Two side plates, 22 mm apart, carry a drone's leg. Their inner corners need a tie under the hub, and that tie is your part. Each side plate has a 2.7 mm hole for an M2.5 screw, with its axis 4 mm below the hub plate's flat underside. Halfway between them a single vertical M2.5 screw comes up from below, through the tie and the hub plate, into a ring that bears the load. In a hard landing the side plates pull the ends down with 250 N each. The tie must not turn while its screws are tightened. Weight matters. Quantity: 4,000 a year.

The load bends the bar about its one middle screw, so the middle has to be the strongest place. An 8 mm hexagon of 6061-T6 puts the end threads at the required 4 mm, and a flat lies against the hub plate, which stops it from turning as the end screws are tightened. The middle screw can still swing it about the vertical, so the fitter holds its ends square while tightening that one.

Beside the 2.7 mm cross hole the section modulus is about 33 mm³; 250 N × 11 mm / 33 is 83 MPa against a yield of 240. The hexagon stays whole for 6 mm there, and for 3.5 mm at each end, where the side plates bear. In between, the bar is turned down to 6.5 mm to save weight. The stress at the inner end of that neck is 250 × 8 / 27 = 74 MPa.

Hexagon bar goes straight into the lathe, where it is cut to 22 mm, necked, and tapped M2.5 to a depth of 5.5 mm at both ends. The cross hole follows in a jig.

CAD program (CadQuery, mm):

```python
"""Cross bar. Ties the inner corners of a leg's side plates, through the hub plate, to the ring that bears the load.

It lies along z, from one side plate to the other; y is up, and the hub plate's underside is at y = 4.
"""

import math

import cadquery as cq

M25 = 2.5
M25_CLEAR = 2.7
M3 = 3
PITCH = {M25: 0.45, M3: 0.5}
TAP_ROOM = 1.5  # drilled below a blind thread
GAP = 22  # between the side plates of a leg
CROSS_BAR_AF, CROSS_BAR_END, CROSS_BAR_MIDDLE, CROSS_BAR_NECK, CROSS_BAR_THREAD = 8, 3.5, 6, 6.5, 5.5  # in a landing the side plates bend it about its middle screw


def hexagon_post(af, length, necks=(), neck_d=0, thread=M3, depth=None):
    """Hexagon bar along z with turned necks, tapped from both ends or right through."""
    post = cq.Workplane("XY").polygon(6, af / math.cos(math.pi / 6)).extrude(length)
    for start, end in necks:
        post = post.cut(
            cq.Workplane("XY").workplane(offset=start).circle(af).circle(neck_d / 2).extrude(end - start)
        )
    for face in ("<Z", ">Z"):
        post = post.faces(face).workplane(origin=(0, 0, 0)).hole(thread, depth or length)
        if depth:
            post = post.faces(face).workplane(origin=(0, 0, 0)).hole(thread - PITCH[thread], depth + TAP_ROOM)
    return post


inner = (GAP - CROSS_BAR_MIDDLE) / 2
bar = hexagon_post(CROSS_BAR_AF, GAP, [(CROSS_BAR_END, inner), (GAP - inner, GAP - CROSS_BAR_END)], CROSS_BAR_NECK, M25, CROSS_BAR_THREAD)
bar = bar.cut(
    cq.Workplane("XZ", origin=(0, CROSS_BAR_AF, GAP / 2)).circle(M25_CLEAR / 2).extrude(2 * CROSS_BAR_AF)
)

result = bar
```
